- The user switches a small drone on and off with this button, through its bottom cover.
- The cover is 1.2 mm thick, with a 10 mm round hole. On the outside the hole has a recess 11.3 mm across and 0.4 mm deep.
- A switch on a circuit board faces the hole on its axis. Its tip is 7.0 mm above the cover's outer face and must not be pressed at rest.
- A fingertip presses it, for several seconds when switching off.
- It must stay in its hole when the cover is off, and must not stand proud of the cover.
- Outdoors in dry, dusty places, -10 to 40 °C.
- 60,000 a year.

A soft button can be its own spring and its own fixing. Silicone stays flexible at -10 °C, and pressing it in a mould forms the undercut groove, from which the soft part can be stripped.

The groove grips the 0.8 mm of cover that the recess leaves. Outside, a lip 11.1 mm across lies flush in the recess; inside, a 13 mm flange overlaps the hole by 1.5 mm all round. The button is pushed in like a grommet.

The middle hangs on a ring-shaped diaphragm, 0.7 mm thick and about 1.9 mm wide, which gives under a finger. A stem carries the push to the switch. It tapers from 4.2 to 3.4 mm, stout enough not to buckle sideways, and ends 6.8 mm above the outer face. That leaves 0.2 mm to the switch at rest.

The part in build123d (millimetres):

```python
"""Power button. A soft button on a thin diaphragm, buttoned into the cover like a grommet; its stout stem ends 0.2 under the main board's switch."""

from build123d import *

SHELL = 1.2
BELLY_Z = 24
MAIN_Z = 33
BUTTON_D = 10

r, high = BUTTON_D / 2, MAIN_Z - BELLY_Z - 2.2
with BuildPart() as button:
    with BuildSketch(Plane.XZ):
        Polygon((0, 0), (r + 0.2, 0), (r + 0.55, 0.4), (r, 0.4), (r, SHELL), (r + 1.5, SHELL), (r + 1.5, SHELL + 0.8), (r - 0.9, SHELL + 0.8), (r - 1, 0.7), (2.1, 0.7), (1.7, high), (0, high), align=None)
    revolve()

result = button.part
```
